- Crossbar on the upper half of a tree climbing robot. It holds two guide tubes parallel and gives the payload's straps and a 3 mm safety line something to tie to.
- Datum: the middle of the bar's face toward the trunk.
- Frame: two M3 bolts at ±8 mm, with 6 mm round spacers against this face.
- Guide tubes: 5.56 mm outside, running across the bar at ±41 mm, their centres 2.38 mm above the face.
- Tube clamps: each is drawn down by two M3 screws through the bar, at ±33.5 mm along it and ±5.75 mm across.
- A 9 mm collar on the drive screw passes across the middle, its axis 3.82 mm above the face. It needs 0.5 mm of clearance.
- Load: 0.75 kg of payload; 24 N if the whole robot hangs on its line.
- 100 a year, used outdoors when dry.

This is a flat bar with many holes, so I laser cut it from 3.18 mm aluminium 5052, 89 x 19.05 mm. Then three shallow grooves are milled from one zero, because the distance between the tubes decides whether the slide runs freely.

The collar's radius of 4.5 mm is more than its 3.82 mm axis height, so it would hit a flat bar. A groove of 10 mm diameter gives it the 0.5 mm it needs and leaves 2 mm of metal underneath. The tubes also reach 0.4 mm below the face, and each gets a seat of its own diameter.

The ends lie 3.5 mm beyond the tube centres, enough to support the full tube.

Two 4 mm eyes at ±18 mm sit between the frame bolts and the clamps. A hanging load pulls across the bar's 19 mm width, its stiff direction, and 7.5 mm of metal remains on each side of an eye, 5.5 mm of it flat. The laser leaves square edges, with no radius at all, and these can fray the safety line until it drops the robot. So both rims of each eye are rounded to a 1 mm radius and smoothed. A line tied through an eye also bends over the bar's long edges, so these get the same radius, which leaves the clamps 17 mm of flat to stand on. The bar is turned over once to mill the edges of its second face.

The part in CadQuery (millimetres):

```python
"""Upper slide arm."""

import cadquery as cq

BAR_W = 19.05
BAR_T = 3.18
M3_CLEAR = 3.4
UPPER_BOLT_X = 8  # each side of the screw
PLATE_T = 3
STANDOFF, ARM_SPACER = 6, 12
ARM_Y = PLATE_T + STANDOFF
ARM_BACK = ARM_Y + BAR_T
BACK_Y = ARM_BACK + ARM_SPACER
GUIDE_D = 4.76
GUIDE_X = 41
TUBE_D = 5.56
ARM_L = 89
CLAMP_BOLT_X = 33.5
CLAMP_BOLT_PITCH = 11.5
EYE_D, EYE_X, ARM_GROOVE_D = 4, 18, 10  # eyes for a payload's straps and a safety line, and the stop collar's way past the arm
LINE_R = 1  # on every edge that a tied line bends over, smoothed so that it can't fray
NUT_AF = 10
SCREW_Y = BACK_Y - BAR_T - NUT_AF / 2
UPPER_ARM_HOLES, EYE_HOLES = ([(side * x, 0) for side in (1, -1)] for x in (UPPER_BOLT_X, EYE_X))
CLAMP_HOLES = [(side * CLAMP_BOLT_X, way * CLAMP_BOLT_PITCH / 2) for side in (1, -1) for way in (1, -1)]

arm = (
    cq.Workplane("XY", origin=(0, 0, -BAR_T))
    .box(ARM_L, BAR_W, BAR_T, centered=(True, True, False))
    .edges("|X")
    .fillet(LINE_R)
    .faces(">Z")
    .workplane(origin=(0, 0, 0))
    .pushPoints(UPPER_ARM_HOLES + CLAMP_HOLES)
    .hole(M3_CLEAR)
    .faces(">Z")
    .workplane(origin=(0, 0, 0))
    .pushPoints(EYE_HOLES)
    .hole(EYE_D)
    .edges("%CIRCLE")
    .filter(lambda edge: abs(2 * edge.radius() - EYE_D) < 0.001)
    .fillet(LINE_R)  # both rims of each eye
)

groove = (
    cq.Workplane("XZ")
    .center(0, SCREW_Y - ARM_BACK)
    .circle(ARM_GROOVE_D / 2)
    .extrude(BAR_W, both=True)  # runs out past the rounded edges
)
seats = (
    cq.Workplane("XZ")
    .pushPoints([(side * GUIDE_X, GUIDE_D / 2) for side in (1, -1)])
    .circle(TUBE_D / 2)
    .extrude(BAR_W / 2, both=True)  # seats of the tubes
)

result = arm.cut(groove).cut(seats)
```
